Two rings centre the halves of an optical disc mould and stop them as they close. This is the ring on the moving half. Sizes are in mm from the mould's axis, with z 0 at the plate that carries it.
- Plate: M8 threads at (±94.5, ±38), 8 mm dowels at (-55, 80) and (55, -80).
- Cavity mirror: 149.996 across, z 10 to 22, to be centred with 0.004 play.
- Opposite ring: its face meets this one at z 27. It has an internal taper, 170 across at that face, 10° a side and 6.5 deep, and a 32 mm wide gas window at each end of the x axis.
- Guide pillars with 40 mm shoulders pass at (100, 70) and (-103, -70).
- Two data plates on the side at x -100: 2 mm rivets at y ±4.5 and ±31.5, z 8.
- Sensor: M4 thread with its mouth at (-76, 75), z 22, facing -x.
- Gas from moulding collects round the mirror and must get out.
- The press closes every 5 s with 300 kN, at up to 120 °C. 40 rings a year.

Everything depends on the mirror's bore and the centring taper sharing one axis. The ring is therefore turned from a forged ring, and both are ground after hardening. H13 is chosen because taper and face meet another ring every 5 s.

The taper is 170 mm across in the plane of the closing face and 5.5 mm high, 1 mm less than the recess it enters. The flat faces can then meet before its crest touches the bottom. A grinding wheel can't leave a sharp inside corner where taper and face join. A fillet of 0.3 mm radius there would catch the sharp mouth of the opposite ring and hold the faces about 0.14 mm apart. A groove in the taper's foot, next to the face, therefore gives the wheel room to run out. It is turned before hardening, large enough that grinding leaves it 1 mm wide and 0.5 mm deep. The taper bears on the 4.5 mm above it. About 9,000 mm² of face is in contact, so 300 kN gives 33 N/mm². The 150 mm bore runs on through the taper and leaves a wall of 9 mm at its crest.

Round reliefs of 24 mm radius, centred on (±100, ±70), let the pillars by. That leaves at least 24 - 20 = 4 mm, as the offset pillar stands further out.

The M8 heads sit in 9 mm deep counterbores, below the closing face. A 6 mm hole through the wall lets gas out of the bore.

The model, in CadQuery:

```python
"""Moving outer ring."""

import cadquery as cq
from math import cos, radians, sin, tan


def polar(radius, angle):
    return radius * cos(radians(angle)), radius * sin(radians(angle))


def corners(u, v):
    return [(u, v), (-u, v), (-u, -v), (u, -v)]


RING_END = 100
HALF = 95
DIE_T = 81
INTER_T = 29
RING_T = 27
INTER_W = DIE_T
RING_W = INTER_W + INTER_T
RING_D = 224
RELIEF_R = 24
TAPER_D, TAPER_H, TAPER_SLOPE = 170, 5.5, 2 * tan(radians(10))  # centring taper
GROOVE_WIDE, GROOVE_DEEP = 1, 0.5  # at the taper's foot, where the grinding wheel runs out; sizes after grinding
MIRROR_D = 150
EDGE = 0.4
GUIDE_U = 100
GUIDE_V = 70
RING_SCREWS = corners(94.5, 38)
RING_DOWELS = corners(55, 80)[1::2]
RING_CBORE = (14, 9)
DOWEL_HOLE = (8, 10.8)
DATA_PLATE = (35, 11, 27)
DATA_PLATE_V = (18, -18)
DATA_PLATE_W = 118
DATA_RIVETS = [(v + s * DATA_PLATE[2] / 2, 0) for v in DATA_PLATE_V for s in (1, -1)]
VENT_ANGLE, VENT_Z = 129, 22


def drill(plane, places, d, depth):
    """Blind holes with a drill tip, along the normal of the workplane."""
    bit = (
        cq.Workplane("XZ")
        .polyline([(0, 0), (d / 2, 0), (d / 2, depth), (0, depth + d / 2 * tan(radians(20)))])
        .close()
        .revolve(360, (0, 0, 0), (0, 1, 0))
    )
    return plane.pushPoints(places).eachpoint(bit.val(), useLocalCoordinates=True)


def ring_outline():
    return (
        cq.Workplane("XY")
        .rect(2 * RING_END, 2 * HALF)
        .extrude(RING_T + TAPER_H)
        .pushPoints(corners(GUIDE_U, GUIDE_V + RELIEF_R))
        .slot2D(4 * RELIEF_R, 2 * RELIEF_R, 90)
        .cutThruAll()
    )


top = RING_T + TAPER_H
ring = (
    cq.Workplane("XZ")
    .polyline([
        (RING_D / 2, 0),
        (RING_D / 2, RING_T),
        (TAPER_D / 2 - GROOVE_DEEP, RING_T),
        (TAPER_D / 2 - GROOVE_DEEP, RING_T + GROOVE_WIDE),
        ((TAPER_D - GROOVE_WIDE * TAPER_SLOPE) / 2, RING_T + GROOVE_WIDE),
        ((TAPER_D - TAPER_H * TAPER_SLOPE) / 2, top),
        (MIRROR_D / 2 + EDGE, top),
        (MIRROR_D / 2, top - EDGE),
        (MIRROR_D / 2, 0),
    ])
    .close()
    .revolve(360, (0, 0, 0), (0, 1, 0))
    .intersect(ring_outline())
)

# ring screws
ring = (
    ring.copyWorkplane(cq.Workplane("XY", origin=(0, 0, RING_T)))
    .pushPoints(RING_SCREWS)
    .cboreHole(8.5, *RING_CBORE)
)

# dowels
ring = ring.cut(drill(cq.Workplane("XY"), RING_DOWELS, *DOWEL_HOLE))

# gas vent
vent = cq.Plane(
    origin=(*polar(RING_D / 2, VENT_ANGLE), VENT_Z),
    xDir=(0, 0, 1),
    normal=(*polar(-1, VENT_ANGLE), 0),
)
ring = ring.cut(cq.Workplane(vent).circle(6 / 2).extrude(38))

# data plate rivets
rivets = cq.Workplane("YZ", origin=(-RING_END, 0, DATA_PLATE_W - RING_W))
ring = ring.cut(drill(rivets, DATA_RIVETS, 2, 5))

# sensor thread, M4
sensor = cq.Workplane("YZ", origin=(RELIEF_R - RING_END, 75, VENT_Z))
ring = (
    ring.cut(drill(sensor, [(0, 0)], 3.3, 6))
    .cut(sensor.circle(4 / 2).extrude(4))
    .cut(sensor.circle(7 / 2).extrude(1.5))
)

result = ring
```
